- First gear of a small wheel drive, on the motor's shaft. Two per robot, 200,000 a year.
- **Shaft:** 2 mm steel with a flat 0.66 mm from its centre. It reaches 3.1 mm past the plane where the driven gear's face begins (z = 0).
- **Driven gear:** PA6, 33 teeth, module 0.5, 20° pressure angle, profile shift −0.3, 1.9 mm wide from z = 0, on an axis 11.25 mm away.
- **Ratio:** 2.75:1.
- **Beyond the shaft's end:** the gearbox cover's inner face, at z = 9.0.
- **Duty:** 4,700 rpm at 4 mN m, with peaks of 11.7 mN m, both ways, in grease.
- Quiet running matters, since people are at home. The pinion mustn't creep off its shaft.

A ratio of 2.75 against 33 teeth asks for 12. So few teeth would be undercut at the root, so they are shifted by +0.3; this matches the driven gear's −0.3 and keeps the 11.25 mm centre distance.

Acetal runs quietly against PA6 and moulds accurately at this size. At the peak, the tooth force is 11.7 / 3 = 3.9 N, which gives roughly 12 MPa at the root over the 1.9 mm in mesh.

- **Teeth:** 2.7 mm long, 0.8 mm more than the driven gear, all of it on the cover's side. A small error of the pinion toward the motor costs no contact. Toward the cover it costs its own length, at most 0.3 mm, where the nose meets the cover; 1.6 mm then stays in mesh, at about 14 MPa.
- **Bore:** D-shaped, 3.2 mm deep and 0.03 mm tight. The flat carries the torque, and about 1.5 mm of plastic remains under the teeth.
- **Nose:** a slim stem reaches to z = 8.7, 0.3 mm short of the cover. If the press fit relaxes, the cover stops the pinion before it leaves the mesh.
- **Gate:** on the end face, clear of the teeth.

CAD program (build123d, mm):

```python
"""Wheel pinion. Its nose ends just short of the cover, which keeps it on the shaft."""

import functools
import math
from build123d import *

THIN = 1.6
RIB_DRAFT = 0.6
GRIP = 0.03  # interference of steel in plastic
FINE = 0.5
PINION = 12
SHIFT = 0.3
ARM_NOSE_W = 12.5
GEAR_PLANES, GEAR_FACES = (1.9, 4.1, 6.8, 10.6), (1.9, 2.4, 3.5, 3.7)  # where each stage's driven gear begins, from the face on which the motor is mounted, and its width
GEAR_Z = GEAR_PLANES[0]
ADD = Mode.ADD
CUT = Mode.SUBTRACT


def rect(x0, x1, y0, y1, r=0.0):
    with BuildSketch() as sketch:
        with Locations(((x0 + x1) / 2, (y0 + y1) / 2)):
            RectangleRounded(x1 - x0, y1 - y0, r) if r else Rectangle(x1 - x0, y1 - y0)
    return sketch.sketch


def discs(d, places=((0, 0),)):
    with BuildSketch() as sketch:
        with Locations(*places):
            Circle(d / 2)
    return sketch.sketch


def poly(points, r=0.0):
    with BuildSketch() as sketch:
        with BuildLine():
            Polyline(*points, close=True)
        make_face()
        if r:
            fillet(sketch.vertices(), r)
    return sketch.sketch


def shape(*steps):
    """Sketches combined in turn; a step is a sketch, or a sketch and its mode."""
    with BuildSketch() as sketch:
        for step in steps:
            add(step[0], mode=step[1]) if isinstance(step, tuple) else add(step)
    return sketch.sketch


@functools.cache
def teeth(module, count, shift, phase=0.0):
    """Involute teeth of 20 degrees with round roots, thinned by 0.07 module for backlash; one points along x, turned by phase pitches."""
    pitch, pressure = module * count / 2, math.radians(20)
    base, tip, root = pitch * math.cos(pressure), pitch + module * (1 + shift), pitch - module * (1.25 - shift)
    involute = lambda angle: math.tan(angle) - angle
    half = lambda r: (math.pi / 2 + 2 * shift * math.tan(pressure) - 0.07) / count + involute(pressure) - involute(math.acos(min(base / r, 1)))
    foot = root + 0.22 * module
    radii = (foot, (foot + tip) / 2, tip)
    with BuildSketch() as sketch:
        with BuildLine():
            for k in range(count):
                middle = 2 * math.pi * (k + phase) / count
                at = lambda r, side, turn=middle: (r * math.cos(turn + side * half(r)), r * math.sin(turn + side * half(r)))
                ThreePointArc(*(at(r, -1) for r in radii))
                Line(at(tip, -1), at(tip, 1))
                ThreePointArc(*(at(r, 1) for r in reversed(radii)))
                ThreePointArc(at(foot, 1), at(root, 0, middle + math.pi / count), at(foot, -1, middle + 2 * math.pi / count))
        make_face()
    return sketch.sketch


def prism(sketch, z0, z1, taper=RIB_DRAFT, on=Plane.XY):
    """The sketch extruded from z0 to z1 of that plane, with its sides drafted inward on the way."""
    solids = []
    for face in sketch.faces():
        solid = Solid.extrude(face.moved(Pos(0, 0, z0)), (0, 0, z1 - z0))
        if taper:
            sides = [side for side in solid.faces() if abs(side.normal_at().Z) < 0.5]
            solid = solid.draft(sides, Plane((0, 0, z0), z_dir=(0, 0, z1 - z0)), taper)
        solids.append(solid.moved(on.location))
    return solids


def pad(sketch, z0, z1, taper=RIB_DRAFT, mode=ADD, on=Plane.XY, twin=False):
    """A drafted extrusion; twin adds its mirror image across the YZ plane."""
    solids = prism(sketch, z0, z1, taper, on)
    add(solids + [solid.mirror(Plane.YZ) for solid in solids if twin], mode=mode)


def pocket(sketch, z0, z1, taper=RIB_DRAFT, on=Plane.XY, twin=False):
    pad(sketch, z0, z1, taper, CUT, on, twin)


def turned(profile, at=((0, 0),), mode=ADD):
    """A profile of (radius, z) revolved about an upright axis at each place."""
    solid = Solid.revolve(Plane.XZ * poly(profile).face(), 360, Axis.Z).rotate(Axis.Z, 90)
    add([solid.moved(Pos(*place)) for place in at], mode=mode)


def d_shaft(d):
    """A motor shaft with its flat."""
    return shape(discs(d), (rect(-d, d, 0.33 * d, d), CUT))


top, nose = GEAR_FACES[0] + 0.8, ARM_NOSE_W - THIN - GEAR_Z - 0.3
with BuildPart() as part:
    pad(teeth(FINE, PINION, SHIFT), 0, top, 0)
    turned([(0, top), (2.2, top), (2.1, 4.2), (1.2, 4.8), (1.1, nose), (0, nose)])
    pocket(d_shaft(2 - GRIP), 0, 3.2, 0)

result = part.part
```
